- Turns the load on a strain wave reducer. Heights run from the roller plane, positive toward the load.
- Load face at 6.5: 9 mm centring boss, up to 2.4 deep. On a 15.5 circle, four M3 at 45 degrees, entering 4, and two 2.5 dowels at 0 and 180.
- Lip seal: 20 bore, 2.9 to 5.9.
- Bearing: 34 crossed rollers, 2 x 1.9, on a 22 circle, inside a 22.4 bore. This part forms the inner raceway above 0, a race ring the one below.
- Hung below 0, all centred here: race ring 1.8 thick, cup boss 0.8, clamp ring 1.4; bores 5, 5 and 5.1.
- Fixings on an 8.6 circle: 2 mm dowel at 30 degrees, six M2 from 70 in steps of 56; on 15.5, M2 at 90 and 270.
- Input shaft's support bearing: bore 4, at -8.6 to -6.6. The shaft's hole ends at -11.
- Loads: 3.3 N m, 630 N, 3.5 N m tilt.
- 1,500 yearly.

Everything that turns with the load is centred here, so the raceway, the spigot and the bearing stub are ground in one holding. The part is turned, drilled and tapped soft in 100Cr6, then hardened for the rollers and the seal lip.

A 45 degree cone below a 21.6 mm collar forms the upper half of the inner V. Inward thrust goes straight through it into the rollers and loads no screw.

The spigot is 4.996 mm in diameter and 3.6 mm long. It passes through race ring and cup and 1 mm into the clamp ring. It then steps down to a 3.996 mm stub that ends at -10.6, which leaves 0.4 mm to the bottom of the shaft's hole. The stub's extra length past the bearing guides the shaft during assembly.

The M2 threads are 2.6 mm deep on the inner circle. Their drill points stop about 0.56 mm under the floor of the load's recess, so no hole opens a path for grease.

The part in FreeCAD (millimetres):

```python
"""Output flange. Its origin is in the plane of the rollers, where it meets the race ring."""

import math
import FreeCAD as App
import Part
from FreeCAD import Vector

FOUR = range(45, 360, 90)  # angles of hole patterns
LEAD = 0.3  # lead-in of bores and spigots
PLAY = 0.004
FLANGE_D = 20
FLANGE_EDGE = 0.15
RECESS_D, RECESS_DEPTH, RECESS_FILLET = 9, 2.4, 0.2  # H7, centres the load
POINT_D, POINT_ANGLE = 3.5, 140  # the drill's point in the recess floor
LOAD_PCD, LOAD_THREAD, LOAD_PIN_D, LOAD_PIN_ANGLES = 15.5, 3, 2.5, (0, 180)  # 4 x M3, and 2 x 2.5 H7 for ISO 8734 dowels
LOAD_THREAD_L, LOAD_PIN_L = 4, 3
ROLLER_D = 2
ROLLER_PCD = 22
ROLLER_PRELOAD = 0.002
FLANGE_T = 6.5
COLLAR_T = 2
RACE_GAP = 0.4
RACE_D = ROLLER_PCD - RACE_GAP
V_DEPTH = (ROLLER_D - ROLLER_PRELOAD) / math.sqrt(2)
V_INNER = ROLLER_PCD / 2 - V_DEPTH
V_RISE = V_DEPTH - RACE_GAP / 2
RACE_THREAD_L = 3
RACE_SCREW_ANGLES = (90, 270)
SPIGOT_D, SPIGOT_L, SPIGOT_FILLET = 5, 3.6, 0.3  # centres race ring, cup and clamp ring
STUB_L = 10.6  # the spigot runs on as the support bearing's journal, which guides the wave generator before this meets the cup
CUP_PCD = 8.6
CUP_SCREW = 2
CUP_THREAD_L = 2.6
DOWEL_D = 2
DOWEL_HOLE_L = 2.6
DOWEL_ANGLE = 30
CUP_SCREW_ANGLES = [DOWEL_ANGLE + 40 + 56 * k for k in range(6)]  # with a wider gap for the dowel
TIP_BORE = 4
TIP_JOURNAL_D = TIP_BORE - PLAY
PITCH = {1.6: 0.35, 2: 0.4, 2.5: 0.45, 3: 0.5}  # metric coarse threads
REAM_STOCK, REAM_ROOM = 0.1, 0.55  # the drill before a reamer is so much smaller, and goes so much deeper


def on_circle(pcd, angles):
    return [(pcd / 2 * math.cos(math.radians(a)), pcd / 2 * math.sin(math.radians(a))) for a in angles]


DOWEL_AT = on_circle(CUP_PCD, [DOWEL_ANGLE])[0]


def from_above(hole, points, z):
    return [hole.translated(Vector(x, y, z)) for x, y in points]


def from_below(hole, points, z):
    flipped = hole.rotated(Vector(0, 0, 0), Vector(1, 0, 0), 180)
    return [flipped.translated(Vector(x, y, z)) for x, y in points]


def turned(*points):
    """A turned piece, from the (radius, height) points of its half section."""
    corners = [Vector(r, 0, z) for r, z in points]
    section = Part.Face(Part.makePolygon(corners + corners[:1]))
    return section.revolve(Vector(0, 0, 0), Vector(0, 0, 1), 360)


def rim(part, d, z):
    """The round edge of diameter d at height z."""
    return [e for e in part.Edges if isinstance(e.Curve, Part.Circle) and abs(e.Curve.Radius - d / 2) < 1e-4 and (e.Curve.Center - Vector(0, 0, z)).Length < 1e-4]


def point_length(d):
    return d / 2 / math.tan(math.radians(POINT_ANGLE / 2))


def drilled_depth(thread, length):
    """A tap drill goes 1.5 pitches past the thread."""
    return length + 1.5 * PITCH[thread] + 0.05


def blind_hole(d, length, drill_d, drill_length):
    """A tapped or reamed hole down from z = 0, with the drilled hole and its point below."""
    r, drill_r = d / 2, drill_d / 2
    return turned((0, 0), (r, 0), (r, -length), (drill_r, -length), (drill_r, -drill_length), (0, -drill_length - point_length(drill_d)))


def tapped_hole(thread, length):
    return blind_hole(thread, length, thread - PITCH[thread], drilled_depth(thread, length))


def reamed_hole(d, length):
    return blind_hole(d, length, d - REAM_STOCK, length + REAM_ROOM)


floor, spigot_r, stub_r = FLANGE_T - RECESS_DEPTH, (SPIGOT_D - PLAY) / 2, TIP_JOURNAL_D / 2
flange = turned(
    (0, floor - point_length(POINT_D)), (POINT_D / 2, floor), (RECESS_D / 2, floor), (RECESS_D / 2, FLANGE_T), (FLANGE_D / 2, FLANGE_T),
    (FLANGE_D / 2, COLLAR_T), (RACE_D / 2, COLLAR_T), (RACE_D / 2, V_RISE), (V_INNER, 0), (spigot_r, 0),
    (spigot_r, -SPIGOT_L), (stub_r, stub_r - spigot_r - SPIGOT_L), (stub_r, -STUB_L), (0, -STUB_L))
flange = flange.makeChamfer(FLANGE_EDGE, rim(flange, FLANGE_D, FLANGE_T) + rim(flange, RECESS_D, FLANGE_T))
flange = flange.makeChamfer(LEAD, rim(flange, TIP_JOURNAL_D, -STUB_L))
flange = flange.makeFillet(RECESS_FILLET, rim(flange, RECESS_D, floor))
flange = flange.makeFillet(SPIGOT_FILLET, rim(flange, 2 * spigot_r, 0))

holes = from_above(tapped_hole(LOAD_THREAD, LOAD_THREAD_L), on_circle(LOAD_PCD, FOUR), FLANGE_T)
holes += from_above(reamed_hole(LOAD_PIN_D, LOAD_PIN_L), on_circle(LOAD_PCD, LOAD_PIN_ANGLES), FLANGE_T)
holes += from_below(tapped_hole(CUP_SCREW, CUP_THREAD_L), on_circle(CUP_PCD, CUP_SCREW_ANGLES), 0)
holes += from_below(tapped_hole(CUP_SCREW, RACE_THREAD_L), on_circle(LOAD_PCD, RACE_SCREW_ANGLES), 0)
holes += from_below(reamed_hole(DOWEL_D, DOWEL_HOLE_L), [DOWEL_AT], 0)

result = flange.cut(holes)
Part.show(result)
```
